A drone's hoop-shaped leg is clamped under the hull at two places, and this part is the removable lower half of a clamp, so that a bent leg can be changed. From the leg's axis at the clamp's middle, the leg is a 12 mm tube bent to 260 mm radius and sloping 13 degrees there, in a rubber sleeve 17 mm across and 14 mm long; the fixed half above ends 2 mm over the axis and has M3 threads 12 mm either side of the tube. When the drone lands on one skid at 3 g, the leg pushes down on the part with about 175 N; 400 are needed a year, for outdoor use.

The cap is a block of 14 x 32 mm, as long as the sleeve, and 10 mm thick. Its upper face lies 2 mm below the tube's axis, so 4 mm stays open between the halves and the screws squeeze rubber, not metal. The groove is 16 mm for the 17 mm sleeve, which grips the leg yet lets it flex.

The groove follows the leg's slope and bend, so the sleeve is pressed evenly. This leaves about 2 mm of metal at the low end and more elsewhere. Taken as a beam 2 mm thick throughout, with 175 N midway between screws 24 mm apart, the cap would see 113 MPa, under half the yield of 6061-T6.

The sloping groove is milled. Two plain 3.4 mm holes pass the screws from below, where a key reaches them. Anodising suits the wet grass.

The model, in build123d:

```python
"""Leg cap."""

import math
from build123d import *

LEG_R = 260
LEG_TOP = 292
LEG_FLAT = 60
CLAMP_LEAN, CLAMP_L, CLAMP_W, CLAMP_CORNER, CLAMP_GAP, CLAMP_SCREWS, CAP_T = 13, 14, 32, 4, 2, 24, 10
CLAMP_BORE = 16
CLAMP_X = LEG_FLAT / 2 + LEG_R * math.sin(math.radians(CLAMP_LEAN))
CLAMP_Z = LEG_TOP - LEG_R * (1 - math.cos(math.radians(CLAMP_LEAN)))
M3_HOLE = 3.4
CLAMP_HOLES = [(0, -CLAMP_SCREWS / 2), (0, CLAMP_SCREWS / 2)]


def hoop_groove():
    """The seat of the hoop's sleeve, along the bend, in a clamp at the origin."""
    centre = Vector(LEG_FLAT / 2 - CLAMP_X, 0, LEG_TOP - LEG_R - CLAMP_Z)
    with BuildPart() as groove:
        with BuildSketch(Plane.YZ.offset(centre.X)), Locations((0, centre.Z + LEG_R)):
            Circle(CLAMP_BORE / 2)
        revolve(axis=Axis(centre, (0, 1, 0)), revolution_arc=2 * CLAMP_LEAN)
    return groove.part


with BuildPart() as cap:
    with BuildSketch(Plane.XY.offset(-CLAMP_GAP)):
        RectangleRounded(CLAMP_L, CLAMP_W, CLAMP_CORNER)
        with Locations(*CLAMP_HOLES):
            Circle(M3_HOLE / 2, mode=Mode.SUBTRACT)
    extrude(amount=-CAP_T)
    add(hoop_groove(), mode=Mode.SUBTRACT)

result = cap.part
```
